Housing for the submerged 230 V pump of a manual parts washer; 3,000 a year. It carries pump and spout on the tank's end wall and guards the pump. Positions in mm (back, up, inward) run from the centre of the wall's 17 mm cable gland.

- Four M4 x 12 weld studs, flanges 5.5 x 1, at −75 and +29 back, −30 and +15 up.
- Pump: 100 long, 62 deep, from 28 below to 62 above its outlet, facing front at −93, −135, 41. A G1/4 nipple and two M4 screws (28 higher, 28 apart in depth) enter it through the housing.
- Sieve cover, 75 inward, centred −23, −75: lip 140.6 x 214.6, R15.3; 4.2 x 13 tapping screws 80 before and behind its centre.
- Room: tank floor −219, rim +50, back wall +73.

Load: 1.3 kg, plus 1 N m from aiming the spout. Alkaline bath under burnable oil.

The pump stands in the bath, so the housing needs no seal. It is a tub, open toward the inside of the tank. At 3,000 a year I injection-mould it in PP V0, which withstands alkaline degreaser and is flame-retardant, as burnable oil floats around it. Walls are 2.4 mm with 1° of draft.

It is 220 mm high, to take in both the low pump, with 19 mm free under its intake, and the studs and gland above. A 30 mm hole lets the gland seat on the steel. Recesses of 7 x 1.2 mm swallow the studs' flanges, so the back lies flat. Aiming the spout pulls on the studs with 1 N m / 45 mm = 22 N.

The cover's screws go into posts outside the walls, where they take no room from the pump. The outlet hole and the two screw holes above it lie in one side wall, so a single slide forms them.

CAD program (CadQuery, mm):

```python
"""Pump housing.

The origin is the middle of the rim: x to the back, y up, z toward the tank's end wall.
The gland's centre lies at (23, 75, 75). MODULE_Y and the first figure of GLAND_AT run back
from the tank's middle; HOUSING_Z, OUTLET_Z and the second figure of GLAND_AT run up from the ground.
"""

from math import radians, tan
import cadquery as cq

WALL, DRAFT, MODULE_Y = 2.4, 1, 165
HOUSING_L, HOUSING_W, HOUSING_H, HOUSING_R, HOUSING_Z = 146, 220, 75, 18, 755
EDGE_R = 4
PILOT, POST_D, SCREW_HOLE = 3.4, 8.4, 4.5  # pilot and post for 4.2 tapping screws, clearance hole for the pump's M4 screws
COVER_POSTS, COVER_POST_H = 160, 12
EAR_W = 13
HOUSING_STUDS = [(side * 52, y) for y in (45, 90) for side in (-1, 1)]  # from the housing's middle
STUD_HOLE = 5
STUD_RECESS = 7
GLAND_ROOM = 30
GLAND_AT = (188, 830)
OUTLET_IN = 34
OUTLET_Z = 695
OUTLET_HOLE = 13.5
SEAT_SCREWS = 28
SEAT_SCREW_Z = 28


def tub(length, width, height, r, inset=0):
    """The drafted outside of a moulding with its rim on z = 0, or its inside if inset is the wall."""
    outline = cq.Sketch().rect(length - 2 * inset, width - 2 * inset).vertices().fillet(r - inset)
    return (
        cq.Workplane("XY")
        .placeSketch(outline)
        .extrude(height - inset, taper=DRAFT)
        .faces(">Z")
        .edges()
        .fillet(EDGE_R - inset)
    )


HOUSING_SIZE = (HOUSING_L, HOUSING_W, HOUSING_H, HOUSING_R)

# ears for the cover screws
ears = cq.Workplane("XY").slot2D(COVER_POSTS + EAR_W, EAR_W).extrude(WALL, taper=DRAFT)
posts = (
    cq.Workplane("XY")
    .rarray(COVER_POSTS, 1, 2, 1)
    .circle(POST_D / 2 + COVER_POST_H * tan(radians(DRAFT)))
    .extrude(COVER_POST_H, taper=DRAFT)
)

housing = tub(*HOUSING_SIZE).union(ears).cut(tub(*HOUSING_SIZE, WALL)).union(posts)

housing = (
    housing.faces(">Z")
    .workplane(origin=(0, 0, 0))
    .rarray(COVER_POSTS, 1, 2, 1)
    .hole(PILOT)
    .faces(">Z")
    .workplane(origin=(0, 0, 0))
    .pushPoints(HOUSING_STUDS)
    .cboreHole(STUD_HOLE, STUD_RECESS, WALL / 2)
    .faces(">Z")
    .workplane(origin=(0, 0, 0))
    .pushPoints([(GLAND_AT[0] - MODULE_Y, GLAND_AT[1] - HOUSING_Z)])
    .hole(GLAND_ROOM)
)

outlet_plane = cq.Plane(
    origin=(-HOUSING_L / 2, OUTLET_Z - HOUSING_Z, OUTLET_IN), xDir=(0, 0, 1), normal=(-1, 0, 0)
)
outlet = (
    cq.Workplane(outlet_plane)
    .circle(OUTLET_HOLE / 2)
    .pushPoints([(-SEAT_SCREWS / 2, SEAT_SCREW_Z), (SEAT_SCREWS / 2, SEAT_SCREW_Z)])
    .circle(SCREW_HOLE / 2)
    .extrude(-2 * WALL)
)

result = housing.cut(outlet)
```
